Please design the front panel of an electronic pipette's handle. It carries the display window and steadies the ejector rod. Measure y forward from the handle's axis and z up from its lower edge.

The panel lies on the front shell, whose surface is at y 17 at z 39 and y 18 from z 65 up, with half widths of 12.7 to 14 mm. The shell is open behind the window: half width 11.1, z 53.6 to 91.1. The window is 20 mm wide, 1.1 thick, z 54.7 to 90. The display, 17×28 mm, is centred at z 72 with its face at y 16.

The cap begins at z 104, front at y 19.1. The ejector button slides 1.3 mm off the shell; its 5 mm wide tongue passes through, underside falling from z 98.7 to 93.7. Its Ø2.5 rod stands at y 12.5, straight up to z 96.2, drops 5 mm and pushes forward with 25 N. The board's face is at y 10.

Ethanol wipes; 5,000 a year.

The panel has three jobs: hold the window flush, clear the display and guide the rod. Its curved faces and 5,000 a year suit a mould, and ABS serves for a wiped, unheated panel.

A 1.1 mm skin follows the shell. That makes it flush with the cap and the window, and leaves 0.2 mm under the sliding button. A second 1.1 mm layer behind it drops into the shell's opening with 0.1 mm of play, which locates the panel. The same layer reaches inward as a ledge for the window. Its 17.4 × 28.4 mm opening shows the whole display and leaves 0.2 mm round it, as the curved ledge would otherwise meet the display's corners.

The rod's guide is 1.5 mm thick at its root, with a 2.7 mm slot open to the rear, so the panel goes on over the rod from the front. The slot's closed end takes the 25 N. They push the panel off the shell, so it is glued on, as the window is to its ledge. Spread over only the 250 mm² of glued skin above the window, 25 N make 0.1 N/mm², which is little for a glue. The guide's top, at z 88.2, stays 3 mm below the rod's bend at full press. The button's slot ends at z 93.4, below the tongue's lowest point, so the panel never stops the button.

The model, in build123d:

```python
"""Fascia. The front faces -Y, so the brief's y has its sign reversed here; Z counts from the handle's lower edge."""

from functools import cache
from math import radians, tan
from build123d import *

DRAFT = 1
LEAN = tan(radians(DRAFT))
FRONT, BACK = -1, 1
EJECT = 5
WALL = 1.5
HANDLE_TOP = 104
HANDLE_ROWS = [  # height, half width, depth to the front and to the back, fullness
    (-13, 11.3, 10.6, 11, 0.5), (0, 11.5, 11.5, 11.5, 0.55), (13, 11.8, 13.2, 12.8, 0.66),
    (26, 12.2, 15.5, 14.3, 0.78), (39, 12.7, 17, 15.2, 0.84), (52, 13.2, 17.8, 15.5, 0.85),
    (65, 13.5, 18, 15.5, 0.85), (78, 13.8, 18, 15.5, 0.85), (91, 14, 18, 15.5, 0.85),
    (104, 14, 18, 15.5, 0.85), (117, 14, 18, 15.5, 0.85)]
SKIN, FASCIA_EDGE = 1.1, -13
FASCIA = [(13.4, 103.9), (13.4, 80), (12.8, 59), (10.2, 41), (0, 39.5)]  # right half of the outline
WINDOW = [(0, 90), (10, 87.5), (10, 72), (9.5, 55.8), (0, 54.7)]
TONGUE = 5
TONGUE_Z = 98.7
ROD = 2.5
ROD_Y = -12.5
ROD_GUIDE = 88.2
BOARD_THICK = 1
BOARD_Y = -9
BOARD_FACE = BOARD_Y - BOARD_THICK
DISPLAY = (17, 2, 28)
DISPLAY_Z = 72


def pull(start, end, taper=DRAFT, both=False, mode=Mode.ADD):
    """Extrudes the last front-view sketch from y = start to y = end; its walls lean in by the draft."""
    plain = extrude(amount=start - end, mode=Mode.PRIVATE).moved(Pos(Y=start)).solids()
    neutral = Plane((0, start, 0), z_dir=(0, end - start, 0))
    drafted = [s.draft(s.faces().filter_by(Plane.XZ, reverse=True), neutral, taper) for s in plain]
    add(drafted + [s.mirror(neutral) for s in drafted if both], mode=mode)


def rounded(rows, side, inset=0):
    """A smooth half body on one side of y = 0. Fullness 0.55 is an ellipse, 1 a rounded box."""
    with BuildPart() as body:
        for z, half, depth, full in rows:
            a, b, y = half - inset, side * (depth - inset), -side * 0.5
            with BuildSketch(Plane.XY.offset(z)):
                with BuildLine():
                    Bezier((a, y), (a - LEAN * depth, y + full * (b - y)), (full * a - LEAN * depth, b), (0, b))
                    mirror(about=Plane.YZ)
                    Line((-a, y), (a, y))
                make_face()
        loft()
    return body.part


@cache
def grip(side, inset=0):
    """The handle's front or back, inset from its outer surface."""
    return rounded([(z, half, back if side == BACK else front, full) for z, half, front, back, full in HANDLE_ROWS], side, inset)


def span(width, low, top, x=0):
    """A front-view rectangle between two heights."""
    with Locations((x, (low + top) / 2)):
        Rectangle(width, top - low)


def window_outline(margin=0):
    top, upper, waist, lower, low = [(x and x + margin, z + way * margin) for (x, z), way in zip(WINDOW, (1, 0.8, 0, -0.8, -1))]
    with BuildSketch() as outline:
        with BuildLine():
            ThreePointArc((-upper[0], upper[1]), top, upper)
            ThreePointArc((-lower[0], lower[1]), low, lower)
            for s in (-1, 1):
                ThreePointArc(*[(s * x, z) for x, z in (upper, waist, lower)])
        make_face()
        fillet(outline.vertices(), 3 + margin)
    return outline.sketch


def skin(outline, outer, inner):
    """What lies between two insets of the handle's front, inside a front-view outline."""
    with BuildPart() as layer:
        with BuildSketch(Plane.XZ.offset(-FASCIA_EDGE)):
            add(outline)
        extrude(amount=10)
        add(grip(FRONT, outer), mode=Mode.INTERSECT)
        add(grip(FRONT, inner), mode=Mode.SUBTRACT)
    return layer.part


top, straight, waist, corner, low = FASCIA
with BuildSketch() as outline:
    with BuildLine():
        Line((-top[0], top[1]), top)
        ThreePointArc((-corner[0], corner[1]), low, corner)
        for s in (-1, 1):
            Spline(*[(s * x, z) for x, z in (top, straight, waist, corner)])
    make_face()
    fillet(outline.vertices(), 3)
with BuildPart() as fascia:
    add(skin(outline.sketch - window_outline(0.1), -SKIN, 0))
    add(skin(window_outline(1), 0, SKIN))  # frame that locates it and carries the window
    with BuildSketch(Plane.XZ):  # upper guide of the ejector rod
        span(6.4, ROD_GUIDE - WALL, ROD_GUIDE)
    pull(-17.2, BOARD_FACE - 0.4)
    with BuildSketch(Plane.XY.offset(ROD_GUIDE - 2)):
        with Locations((0, ROD_Y + 2)):
            SlotCenterToCenter(4, ROD + 0.2, rotation=90)
    extrude(amount=3, mode=Mode.SUBTRACT)
    with BuildSketch(Plane.XZ):
        with Locations((0, DISPLAY_Z)):
            Rectangle(DISPLAY[0] + 0.4, DISPLAY[2] + 0.4)
        span(TONGUE + 0.3, TONGUE_Z - EJECT - 0.3, HANDLE_TOP + 1)
    extrude(amount=25, mode=Mode.SUBTRACT)

result = fascia.part
```
